A small drone is switched on by a fingertip through its rear deck, and this part passes the push to a switch on the circuit board inside. Measured up from the board, the switch's case ends at 3.5 mm and its round 3.5 mm key at 6.0 mm, with 0.25 mm of travel at 1.6 N; the deck lies from 5.5 to 6.6 mm and has a 6.0 mm hole on the same axis. The part goes onto the switch before the deck is closed over it, must not fall out afterwards, and is needed 200,000 times a year.

Until the deck is closed, only the key can carry the button, so a 3.43 mm socket, 2 mm deep, presses onto it with 0.07 mm of grip. A chamfer at the mouth starts the fit.

The head is 5.6 mm across, which leaves 0.2 mm all round in the deck's hole, and it stands 0.8 mm proud for the fingertip. A 7.4 mm flange is wider than the hole and keeps the button inside if the grip fails. It is 0.9 mm thick and sits 0.6 mm under the deck, so it never rubs. Below, 0.5 mm stays free over the switch's case, twice the travel.

Moulded ABS gives the socket its size without further work. The head tapers by 1° toward its rounded top, so it leaves the cavity.

The model, in build123d:

```python
"""Power button, head up. Its z = 0 is the flange's underside, 4 mm above the board's top; DECK_Z (deck's top), BOARD_Z (board's underside) and BUTTON_Z are heights above the ground the drone stands on."""

import math
from build123d import *

UP = (Align.CENTER, Align.CENTER, Align.MIN)
DRAFT = 1
LEAD_IN = 0.3
DECK_Z = 30
BOARD_Z = 22.4
BOARD_T = 1
BUTTON_D = 5.6
BUTTON_FLANGE_D = 7.4
BUTTON_FLANGE_T = 0.9
BUTTON_PROUD = 0.8
BUTTON_GRIP, BUTTON_SOCKET_H = 0.07, 2  # it is pressed on the switch's key, and its flange stands clear of the deck
SWITCH_H = 6
SWITCH_KEY_D = 3.5
BUTTON_Z = BOARD_Z + BOARD_T + SWITCH_H - BUTTON_SOCKET_H


def tan(degrees):
    return math.tan(math.radians(degrees))


def spot(u, v, w, axis):
    """The point u, v across an axis and w along it."""
    return Vector(*{"x": (w, u, v), "y": (u, w, v), "z": (u, v, w)}[axis])


def peg(u, v, d, start, end, draft=0, axis="z"):
    """A round pin or hole of diameter d at its start."""
    plane, length = Plane(spot(u, v, start, axis), z_dir=spot(0, 0, end - start, axis)), abs(end - start)
    with BuildPart(plane) as body:
        if draft:
            Cone(d / 2, d / 2 - length * tan(draft), length, align=UP)
        else:
            Cylinder(d / 2, length, align=UP)
    return body.solid()


def mouth(u, v, d, at, inward, lead=LEAD_IN, axis="z"):
    """The lead-in chamfer of a hole whose mouth lies at "at"."""
    return peg(u, v, d + 2 * lead, at, at + inward * (lead + 0.05), 45, axis)


with BuildPart() as button:
    with BuildSketch():
        Circle(BUTTON_FLANGE_D / 2)
    extrude(amount=BUTTON_FLANGE_T)
    with BuildSketch(Plane.XY.offset(BUTTON_FLANGE_T)):
        Circle(BUTTON_D / 2)
    extrude(amount=DECK_Z + BUTTON_PROUD - BUTTON_Z - BUTTON_FLANGE_T, taper=DRAFT)
    fillet(button.edges().sort_by(Axis.Z)[-1], 0.5)
    Hole((SWITCH_KEY_D - BUTTON_GRIP) / 2, BUTTON_SOCKET_H)
    add(mouth(0, 0, SWITCH_KEY_D - BUTTON_GRIP, 0, 1), mode=Mode.SUBTRACT)

result = button.part
```
